- The seat for a robot arm's pedestal, on top of a steel column.
- Datum: column axis and the seat's upper face.
- Pedestal foot: 196 mm square, held by four M12 screws at ±81 mm in x and y, which reach 25.5 mm below the seat. Two 8 mm dowels at (86, 66) and (-86, -66) go 12 mm deep.
- Below: a square hollow section, 160 mm outside, 10 mm wall, 20 mm corner radius.
- A finished cabinet with a 191 mm square roof opening is later lowered over this part.
- The arm's cables, with their plugs on, pass through the middle.
- Worst bending moment 1,534 N m.
- 200 a year, indoors.

A bending moment of 1,534 N m is worst across the diagonal, where the screws are 229 mm apart: it pulls one of them with 1.534 / 0.229 = 6.7 kN. The screws stand just outside the hollow section's corners, so this pull goes almost straight into its walls and the plate hardly bends.

I choose S235 plate, laser-cut. The seat is faced, and its threads and dowel holes are cut, only after the plate is welded to its short neck, so the welding can't spoil them.

The finished thickness is 24 mm: two diameters of M12 thread, right through. The outline is 188 mm square with 3 mm corners, which lets the cabinet pass with 1.5 mm on each side. That leaves 7 mm of edge beside the threads and 4 mm beside the dowels, enough for parts that only locate. The dowel holes are 0.02 mm under size to hold the pins. A 100 mm hole in the middle passes the cables with their plugs.

The model, in OpenSCAD:

```openscad
// Column head. Its underside is z = 0, and the seat is z = 24.

$fn = 96;

FOOT_BOLT = 81;
FOOT_DOWEL = [86, 66];
DOWEL_D = 8;
HEAD_W = 188;
HEAD_T = 24;
HEAD_BORE = 100;
HEAD_CORNER = 3;
BOLT_HOLE_D = 12;
eps = 0.01;

module drill(d, depth) {
    translate([0, 0, -depth - eps])
        cylinder(d = d, h = depth + 2 * eps);
}

module plate(length, width, thickness, corner = 0) {
    linear_extrude(thickness)
        offset(r = corner)
            square([length - 2 * corner, width - 2 * corner], center = true);
}

difference() {
    plate(HEAD_W, HEAD_W, HEAD_T, HEAD_CORNER);

    translate([0, 0, HEAD_T]) {
        drill(HEAD_BORE, HEAD_T, $fn = 192);

        for (x = [-1, 1], y = [-1, 1])
            translate([x * FOOT_BOLT, y * FOOT_BOLT, 0])
                drill(BOLT_HOLE_D, HEAD_T);

        for (side = [1, -1])
            translate(side * FOOT_DOWEL)
                drill(DOWEL_D - 0.02, HEAD_T);
    }
}
```
